To find the zero of the robot's forearm joint, a fitter lays a Ø3 gauge pin in a 3 mm slot in the elbow and pushes it forward into a mark on the forearm. The design of that mark is yours.

It sits on a flat milled seat on the forearm, level with the slot's floor. Take the seat's M3 thread as datum, with the joint's axis running lengthwise. The elbow's front face is 10 behind the thread. The seat reaches from 8 behind it to 14 ahead, and is 22 wide. The forearm turns past the elbow by ±170°, so the two may not touch.

The castings' tolerances mean that the mark must be set sideways once, at the first calibration, and then never move. It has to be easy to see in a dusty cell. There is no load beyond the pin. Volume is 400 a year.

The mark must be set once and then stay, so it is a separate small plate and not a feature of the casting. I laser-cut it from 2 mm 5052 aluminium, which does not rust, and paint its top red. The notch and the underside are masked and stay bare: paint would narrow the notch by about 0.1 and keep the pin out, and the glue would hold only as well as the paint.

It is 18 by 14 with rounded corners. The end toward the elbow has a notch 3 wide and 3 deep for the pin. That is the pin's own size, and the laser can leave it 0.1 narrow, so each notch is tried with a gauge pin and filed where the pin sticks. That end lies 7 behind the thread, which leaves 3 to the elbow's face as the forearm turns.

The screw hole is 3.4, so the plate can shift about 0.2 each way. With the joint at zero, the pin lines the notch up with the slot. Glue under the plate then fixes it for good, and the M3 screw clamps it while the glue sets.

The part in build123d (millimetres):

```python
"""Notched tab. At the first calibration the gauge lines its notch up with the elbow's slot; glue and screw then fix it.

The origin is the middle of the plate's underside; the seat's thread is at x = -2, and the elbow lies toward -x.
The sizes and the table below also serve the robot's other flat pieces, which are not built here.
"""

import math
from collections import namedtuple
from build123d import *

CLEAR = {3: 3.4, 4: 4.5, 5: 5.5, 6: 6.6, 8: 9, 10: 11, 12: 13.5, 14: 15.5}
GAUGE_PIN = 3
Round = namedtuple("Round", "u v r")
UNIT = {"X": Vector(1, 0, 0), "Y": Vector(0, 1, 0), "Z": Vector(0, 0, 1)}
CUT = Mode.SUBTRACT
CENTRE = [(0, 0)]


def spot(axis, u, v, h):
    return Vector({"X": (h, u, v), "Y": (u, h, v), "Z": (u, v, h)}[axis])


def polar(r, angle, at=(0, 0)):
    return at[0] + r * math.cos(math.radians(angle)), at[1] + r * math.sin(math.radians(angle))


def ring(d, count, start=0, at=(0, 0)):
    return [polar(d / 2, start + 360 * k / count, at) for k in range(count)]


def grid(us, vs):
    return [(u, v) for u in us for v in vs]


def rectangle(u0, u1, v0, v1, r=0):
    return [(u0, v0, r), (u1, v0, r), (u1, v1, r), (u0, v1, r)]


def octagon(size, corner):
    a, b = size / 2, size / 2 - corner
    return [(a, -b), (a, b), (b, a), (-b, a), (-a, b), (-a, -b), (-b, -a), (b, -a)]


def both_sides(half):
    """An outline that is symmetric about v = 0, from its upper half."""
    return [*half, *[Round(p.u, -p.v, p.r) if isinstance(p, Round) else (p[0], -p[1], *p[2:]) for p in half[::-1] if p[1]]]


def slot(a, b, width):
    return [Round(*a, width / 2), Round(*b, width / 2)]


def arcs(outline, inset=0):
    """Start, middle and end of the arc at each corner, with the outline drawn in by inset."""
    radii, sides, found = [p.r if isinstance(p, Round) else 0 for p in outline], [], []
    for p, q, a, b in zip(outline, outline[1:] + outline[:1], radii, radii[1:] + radii[:1]):
        normal = math.atan2(q[1] - p[1], q[0] - p[0]) - math.acos((a - b) / math.dist(p[:2], q[:2]))
        sides.append((normal, p[0] * math.cos(normal) + p[1] * math.sin(normal) + a - inset))
    for p, (a, da), (b, db) in zip(outline, sides[-1:] + sides, sides):
        turn = (b - a) % math.tau
        if isinstance(p, Round):
            r, (u, v) = p.r - inset, p[:2]
        else:
            way = 1 if turn < math.pi else -1
            r = way * max(p[2] - way * inset, 1) if len(p) > 2 and p[2] else 0
            u = ((da - r) * math.sin(b) - (db - r) * math.sin(a)) / math.sin(b - a)
            v = ((db - r) * math.cos(a) - (da - r) * math.cos(b)) / math.sin(b - a)
        turn -= math.tau * (r < 0)
        found.append([(u + r * math.cos(a + turn * f), v + r * math.sin(a + turn * f)) for f in (0, 0.5, 1)])
    return found


def sketch(axis, outline, h, inset=0):
    corners, edges = [[spot(axis, *p, h) for p in arc] for arc in arcs(outline, inset)], []
    for (a, middle, b), following in zip(corners, corners[1:] + corners[:1]):
        edges += [Edge.make_three_point_arc(a, middle, b)] if a != b else []
        edges += [Edge.make_line(b, following[0])] if b != following[0] else []
    return Face(Wire(edges))


def prism(axis, outline, start, end, mode=Mode.ADD, inset=0):
    extrude(sketch(axis, outline, start, inset), end - start, dir=UNIT[axis], mode=mode)


def rods(axis, points, d, start, end, mode=Mode.ADD):
    add([Solid.make_cylinder(d / 2, abs(end - start), Plane(spot(axis, *p, min(start, end)), z_dir=UNIT[axis])) for p in points], mode=mode)


Motor = namedtuple("Motor", "frame pilot circle screw flange body brake cap shaft shaft_length plugs")
MOTOR_400 = Motor(60, 50, 70, 5, 7, 84, 118, 140, 14, 30, [(30, 12, 42), (129, 12, 32)])
MOTOR_200 = Motor(60, 50, 70, 5, 7, 62, 94, 114, 14, 29, [(50, 12, 38), (102, 12, 38)])
MOTOR_100 = Motor(40, 30, 46, 4, 5, 82, 112, 130, 8, 25, [(70, 10, 30), (120, 10, 30)])
Cycloid = namedtuple("Cycloid", "flange_d flange body_d circle screw back front output_d output inner outer bolt tilt start grease jacks")
J2_REDUCER = Cycloid(190, 22, 160, 175, 8, 28, 44, 140, 51, 41.5, 48.5, 14, 16, 2, polar(53, -72), [-4])
BOLT_SPREAD = 35.5


def output_bolts(reducer, at=(0, 0)):
    return [polar(r, reducer.tilt + side + a, at) for side in (0, 180) for r, a in ((reducer.outer, -BOLT_SPREAD), (reducer.inner, 0), (reducer.outer, BOLT_SPREAD))]


Belt = namedtuple("Belt", "pitch teeth small large")
J4_BELT = Belt(5, 75, 36, 48)


def belt_span(belt):
    """Distance between the two pulleys' axes."""
    step, free = (belt.large - belt.small) * belt.pitch / math.tau, (belt.teeth - (belt.small + belt.large) / 2) * belt.pitch
    return (free + math.sqrt(free**2 - 8 * step**2)) / 4


J4_MOTOR_AT = (0, -belt_span(J4_BELT))
PLATE = 5
PLATE_TRAVEL = 2
J4_PLATE_EARS, J5_PLATE_EARS, J6_PLATE_EARS = [(-44, 28), (44, 28)], [(-49, 0), (49, 0)], [(-40, -6), (40, -6)]
J4_PLATE = [(-31, -30, 6), (31, -30, 6), (52, 18, 6), (52, 38, 6), (-52, 38, 6), (-52, 18, 6)]
J5_PLATE = both_sides([(57, 8, 5), (32, 30, 5), (-32, 30, 5), (-57, 8, 5)])
J6_PLATE = [(-48, -14, 4), (-22, -23, 4), (22, -23, 4), (48, -14, 4), (48, 2, 4), (20, 22, 4), (-20, 22, 4), (-48, 2, 4)]


def moved(points, by):
    return [(u + by[0], v + by[1]) for u, v in points]


BATTERY_PLAN = rectangle(-276, -203, -95, 95, 3)
BATTERY_LID_SCREWS = grid((-269, -210), (-88, 88))
CONNECTOR_PLATE, PANEL_SHEET, CONNECTOR_PLATE_SCREWS = rectangle(-106, 106, 8, 125, 5), 4, grid((-99, 0, 99), (15, 118))
COVER = 2  # flat steel covers
STOP_X = -169
STOP_THICK = 20
STOP_HALF = 45
STOP_FINGER = 12
STOP_ENDS = (STOP_THICK / 2 - STOP_HALF, STOP_HALF - STOP_THICK / 2)
STOP_PAD = rectangle(STOP_X - 9, STOP_X + 9, -11, 0, 1)
STOP_PAD_THICK = 6
WELL_PLUG_THICK = 10  # foam keeps spatter out of the well, on both sides of the finger
TURRET_TOP = 308
SIDE_BOX = [(-127, 177, 4), (43, 177, 6), (116, 238, 6), (116, 282, 6), (47, TURRET_TOP + 1, 6), (-67, TURRET_TOP + 1, 4), (-90, 283, 3), (-127, 283, 4)]
TOP_COVER = [(-167, -135, 2), (-72, -135, 2), (-72, -58, 2), (34, -58, 2), (34, 25, 2), (-80, 25, 2), (-167, 2, 2)]
TOP_COVER_SCREWS = [(-160, -96), (-160, -12), (-79, -126), (-36, -51), (-60, 19)]
HARNESS_EXIT, HARNESS_EXIT_D = (2, -10), 35
SIDE_COVER_SCREWS = [(-120, 184), (-120, 276), (10, 302), (109, 241), (39, 184)]
SIDE_COVER_HOLES, VENT_AT = [(52, 285), (90, 268)], (-27, 286)
GROMMET_SIZE = (56, 48, 3)
LEAD_PANEL = (26, 48)
LEAD_PANEL_SHEET = 3
LEAD_PANEL_SCREWS, LEAD_SOCKETS_AT = grid((-20, 20), (-43, 43)), grid([0], (-19, 19))
WASHER_PLATE_T, WASHER_PLATE_W = 3, 26
BARREL_R = (76, 81)
BRACKET_SEAT = -121
ELBOW_SHEET = 3
GLAND_PAD = 62
GLAND_PLATE_T = 3
GLAND_PLATE_SCREWS = grid((-24, 24), (-24, 24))
FAR_COVER_SCREWS, NEAR_COVER_SCREWS = ([polar(70, 90 + side * a) for a in (15, 58, 95)] for side in (-1, 1))
TAB = (18, 14, 2)
TAB_SCREW = (-2, 0)
J6_MODULE = 1
J6_PINION_TEETH = 21
J6_WHEEL_TEETH = 64
J6_SHAFT_AT = (-J6_MODULE * (J6_PINION_TEETH + J6_WHEEL_TEETH) / 2, 0)
KEEPER_SCREWS, KEEPER_SHEET = [polar(43, 180 + a) for a in (-20, 20)], 1.5
KEEPER = [Round(*KEEPER_SCREWS[0], 4.3), (-45.4, 10.6), Round(*J6_SHAFT_AT, 10.5), (-45.4, -10.6), Round(*KEEPER_SCREWS[1], 4.3), Round(*J6_SHAFT_AT, 10.5)]
Flat = namedtuple("Flat", "outline thick holes windows threads", defaults=[(), (), ()])  # holes, threads: (points, diameter)
POWER_SOCKET_AT, SIGNAL_SOCKET_AT, GAS_INLET_AT, GREASE_OUTLET_AT = (0, 86), (-55, 42), (28, 40), (62, 40)
POWER_SOCKET_SCREWS = grid((-65, 65), (-16, 16))
Socket = namedtuple("Socket", "d flange screws length")
SIGNAL_SOCKET, TRUNK_SOCKET = Socket(28.6, 33.3, grid((-13.5, 13.5), (-13.5, 13.5)), 18), Socket(25.4, 31, grid((-12.3, 12.3), (-12.3, 12.3)), 46)
TRUNK_SOCKETS_AT, EARTH_GROMMET_AT, EARTH_GROMMET_D = [(42, 12), (36, -27)], (12, -30), 12
COVER_FOOT, COLLAR_THICK = BRACKET_SEAT + 0.5, 10  # a foam collar grips the J4 motor's brake, and lies against the elbow's cover
REAR_COVER, COVER_SEAM, J4_MOTOR_WINDOW = [Round(0, 0, BARREL_R[0]), (-52, COVER_FOOT, 3), (52, COVER_FOOT, 3)], 0.4, rectangle(-33, 33, -114.5, -49, 3)
BOARD_AT = (-238.5, 0)
BOARD_SCREWS = grid((-17, 17), (-64, 64))
WELL_PLUG_HALF = STOP_THICK / 2 + 1
FITTING_D = 14
GLAND_D = 32
TORCH_GROMMET_D = 36
VENT_D = 12
VIA, CLINCH_D = 0.3, 4.2  # play of a bulkhead in its hole; shank of the self-clinching M3 nuts and standoffs


def plate_slots(ears, way, size):
    return [slot(polar(-PLATE_TRAVEL, way, p), polar(PLATE_TRAVEL, way, p), CLEAR[size]) for p in ears]


def motor_holes(motor):
    return ring(motor.circle, 4, 45), motor.screw


FLATS = {
    "Connector plate": Flat(CONNECTOR_PLATE, PANEL_SHEET, [(CONNECTOR_PLATE_SCREWS, CLEAR[4]), ([SIGNAL_SOCKET_AT], SIGNAL_SOCKET.d + VIA), ([GAS_INLET_AT, GREASE_OUTLET_AT], FITTING_D + VIA)],
                            [rectangle(-56, 56, POWER_SOCKET_AT[1] - 18, POWER_SOCKET_AT[1] + 18, 3)], [(moved(POWER_SOCKET_SCREWS, POWER_SOCKET_AT), 4), (moved(SIGNAL_SOCKET.screws, SIGNAL_SOCKET_AT), 3)]),
    "Battery lid": Flat(BATTERY_PLAN, COVER, [(BATTERY_LID_SCREWS, CLEAR[4]), (moved(BOARD_SCREWS, BOARD_AT), CLINCH_D)]),
    "Side cover": Flat(SIDE_BOX, COVER, [(SIDE_COVER_SCREWS, CLEAR[4]), (SIDE_COVER_HOLES, 4), ([VENT_AT], VENT_D)]),
    "Top cover": Flat(TOP_COVER, COVER, [(TOP_COVER_SCREWS, CLEAR[4]), ([HARNESS_EXIT], HARNESS_EXIT_D)]),
    "Washer plate": Flat([Round(*p, WASHER_PLATE_W / 2) for p in output_bolts(J2_REDUCER._replace(tilt=0))[0:3:2]] + [Round(J2_REDUCER.inner - 6, 0, WASHER_PLATE_W / 2 + 2)], WASHER_PLATE_T,
                         [(output_bolts(J2_REDUCER._replace(tilt=0))[:3], 14.5)]),
    "Gland plate": Flat(rectangle(-GLAND_PAD / 2, GLAND_PAD / 2, -GLAND_PAD / 2, GLAND_PAD / 2, 6), GLAND_PLATE_T + 1, [(GLAND_PLATE_SCREWS, CLEAR[4])], [], [(CENTRE, GLAND_D)]),
    "Elbow cover": Flat(REAR_COVER, ELBOW_SHEET, [(FAR_COVER_SCREWS, CLEAR[4]), (CENTRE, TORCH_GROMMET_D), ([EARTH_GROMMET_AT], EARTH_GROMMET_D), (TRUNK_SOCKETS_AT, TRUNK_SOCKET.d + VIA)],
                        [J4_MOTOR_WINDOW, rectangle(-90, COVER_SEAM / 2, -130, 90)], [([p for at in TRUNK_SOCKETS_AT for p in moved(TRUNK_SOCKET.screws, at)], 3)]),
    "Elbow hatch": Flat(REAR_COVER, ELBOW_SHEET, [(NEAR_COVER_SCREWS, CLEAR[4]), (CENTRE, TORCH_GROMMET_D)], [J4_MOTOR_WINDOW, rectangle(-COVER_SEAM / 2, 90, -130, 90)]),
    "Motor collar": Flat(rectangle(-39, 39, COVER_FOOT, -44, 4), COLLAR_THICK, [], [moved(octagon(0.97 * MOTOR_400.frame - 2, 0.28 * MOTOR_400.frame), J4_MOTOR_AT)]),
    "Stop pad": Flat(STOP_PAD, STOP_PAD_THICK),
    "Well plug": Flat([(STOP_FINGER, WELL_PLUG_HALF), (STOP_FINGER, -WELL_PLUG_HALF), Round(STOP_ENDS[1], 0, WELL_PLUG_HALF)], WELL_PLUG_THICK),
    "J4 motor plate": Flat(J4_PLATE, PLATE, [(CENTRE, MOTOR_400.pilot + VIA)], plate_slots(J4_PLATE_EARS, 90, 6), [motor_holes(MOTOR_400)]),
    "J5 motor plate": Flat(J5_PLATE, PLATE, [(CENTRE, MOTOR_200.pilot + VIA)], plate_slots(J5_PLATE_EARS, 0, 5), [motor_holes(MOTOR_200)]),
    "J6 motor plate": Flat(J6_PLATE, PLATE, [(CENTRE, MOTOR_100.pilot + VIA)], plate_slots(J6_PLATE_EARS, 0, 5), [motor_holes(MOTOR_100)]),
    "Zero tab": Flat(rectangle(-TAB[0] / 2, TAB[0] / 2, -TAB[1] / 2, TAB[1] / 2, 2), TAB[2]),
    "Notched tab": Flat(both_sides([(TAB[0] / 2, TAB[1] / 2, 2), (-TAB[0] / 2, TAB[1] / 2, 2), (-TAB[0] / 2, GAUGE_PIN / 2), (3 - TAB[0] / 2, GAUGE_PIN / 2)]), TAB[2], [([TAB_SCREW], CLEAR[3])]),
    "Lead panel": Flat(rectangle(-LEAD_PANEL[0], LEAD_PANEL[0], -LEAD_PANEL[1], LEAD_PANEL[1], 5), LEAD_PANEL_SHEET, [(LEAD_PANEL_SCREWS, CLEAR[4]), (LEAD_SOCKETS_AT, TRUNK_SOCKET.d + VIA)], [],
                       [([p for at in LEAD_SOCKETS_AT for p in moved(TRUNK_SOCKET.screws, at)], 3)]),
    "Slit grommet": Flat(rectangle(-GROMMET_SIZE[0] / 2, GROMMET_SIZE[0] / 2, -GROMMET_SIZE[1] / 2, GROMMET_SIZE[1] / 2, 10), GROMMET_SIZE[2], [],
                         [[polar(r, 45 * k + a) for k in range(8) for r, a in ((7, -7), (15, -2.5), (15, 2.5), (7, 7))]]),
    "Bearing keeper": Flat(KEEPER, KEEPER_SHEET, [([J6_SHAFT_AT], 15.5), (KEEPER_SCREWS, CLEAR[3])]),
}
name = "Notched tab"

flat = FLATS[name]
with BuildPart() as piece:
    prism("Z", flat.outline, 0, flat.thick)
    for window in flat.windows:
        prism("Z", window, 0, flat.thick, CUT)
    for points, d in [*flat.holes, *flat.threads]:
        rods("Z", points, d, 0, flat.thick, CUT)

result = piece.part
```
